At the end of a sewer robot's arm, a bracket carries the hose swivel from which a water-jet lance points forward. From the tool pivot, the arm's end face stands 39 mm ahead and runs from 17 below to 42 above, with M5 threads 17.5 to each side at heights of 6 and 29. The swivel's centre belongs 76 ahead and 14 above, tilted 16° nose up; its flat underside lies 25 from that centre and has four M6 threads on 18 (lengthwise) by 26 and two 6 mm dowel holes, 6 deep, 26 apart across the middle. A snag can push the nozzle, 262 mm along the lance, up or down with up to 490 N, depending on the arm's pose. It works in sewage; 40 are made a year.

An upright plate against the arm and a shelf under the swivel form an L, milled from one block. The shelf's underside is level and its top slopes by 16°, so it grows from about 7 mm at the root to 25 at the nose and sets the lance's tilt by itself.

The load decides the material. When 490 N push the nozzle up, they try to peel the 7 mm upright off the arm with 490 N × 0.296 m = 145 Nm. At the lower row of countersinks, the weakest place, that would be about 530 MPa in an upright of the shelf's width, 50 mm. 7075-T6 holds to about 500, so such an upright is some 6% too weak, and the worst snag would bend it. The upright alone is therefore 60 mm wide, which brings the stress down to about 410 MPa. 6061 would yield at either width. A thicker upright would stand in the swivel's way as that is set on its pins. A 7.5 mm fillet thickens the shelf's root to nearly 10 mm.

Four countersunk M5 screws leave the upright's face flush. Four M6 screws come from below, with their heads sunk, and two pressed pins fix the swivel's direction. Black anodising protects the surface.

CAD program (CadQuery, mm):

```python
"""Tool bracket."""

import math
import cadquery as cq

EDGE = 0.5
CLEARANCE = {2.5: 2.9, 3: 3.4, 4: 4.5, 5: 5.5, 6: 6.6, 8: 9}
COUNTERBORE = {2.5: 5, 4: 8, 5: 9.5, 6: 11, 8: 14}
SUNK_HEAD = 2.24  # ISO 10642, times the thread
TIP_X = (-39, 11)
BRACKET_T, BRACKET_HALF, BRACKET_Z, BRACKET_NOSE, BRACKET_SCREWS = 7, 25, (-28, 38), (-108, 12), (17.5, (6, 29))
UPRIGHT_HALF = 30  # at the shelf's 25 the worst snag would bend the upright at its lower countersinks
JET_AT = (-76, 14)
WEDGE = 16
JET_FLAT = 25
SWIVEL_HOLES = (9, 13, 3)
JET_SEAT = 8
JET_DOWEL = (6, 12, 5)

SIDES = (-1, 1)
FORE = (-1, 0, 0)
SLOPE = math.radians(WEDGE)
ON_WEDGE = cq.Plane(
    origin=(JET_AT[0], 0, JET_AT[1]),
    xDir=(math.cos(SLOPE), 0, -math.sin(SLOPE)),
    normal=(math.sin(SLOPE), 0, math.cos(SLOPE)),
)

(bottom, top), (nose, corner), back = BRACKET_Z, BRACKET_NOSE, TIP_X[0]
front = back - BRACKET_T


def shelf(x):
    """Height of the sloping shelf at x."""
    return JET_AT[1] - JET_FLAT / math.cos(SLOPE) - (x - JET_AT[0]) * math.tan(SLOPE)


part = (
    cq.Workplane("XZ")
    .polyline([(nose, bottom), (back, bottom), (back, top), (front, top), (front, shelf(front)), (nose, shelf(nose))])
    .close()
    .extrude(BRACKET_HALF, both=True)
    .edges(cq.selectors.NearestToPointSelector((front, 0, shelf(front))))
    .fillet(7.5)
)

# the upright is wider than the shelf
upright = cq.Workplane("XY", origin=(back - BRACKET_T / 2, 0, (bottom + top) / 2)).box(BRACKET_T, 2 * UPRIGHT_HALF, top - bottom)
part = part.union(upright)

nose_corners = (
    cq.Workplane("XY", origin=(0, 0, bottom))
    .pushPoints([(nose, side * BRACKET_HALF) for side in SIDES])
    .polygon(4, 2 * corner)
    .extrude(-bottom)
)
part = part.cut(nose_corners)

part = (
    part.copyWorkplane(cq.Workplane(cq.Plane(origin=(front, 0, 0), xDir=(0, 0, 1), normal=FORE)))
    .pushPoints([(z, side * BRACKET_SCREWS[0]) for z in BRACKET_SCREWS[1] for side in SIDES])
    .cskHole(CLEARANCE[5], SUNK_HEAD * 5, 90)
)

# 490 N on the nozzle pry each with 3 kN, about half its preload
part = (
    part.copyWorkplane(cq.Workplane(ON_WEDGE).workplane(offset=JET_FLAT + 3 * JET_SEAT, invert=True))
    .rarray(2 * SWIVEL_HOLES[0], 2 * SWIVEL_HOLES[1], 2, 2)
    .cboreHole(CLEARANCE[6], COUNTERBORE[6], 2 * JET_SEAT)
)

part = (
    part.copyWorkplane(cq.Workplane(ON_WEDGE).workplane(offset=-JET_FLAT))
    .pushPoints([(0, side * SWIVEL_HOLES[1]) for side in SIDES])
    .hole(JET_DOWEL[0], JET_DOWEL[1] - JET_DOWEL[2] + EDGE)
)

result = part
```
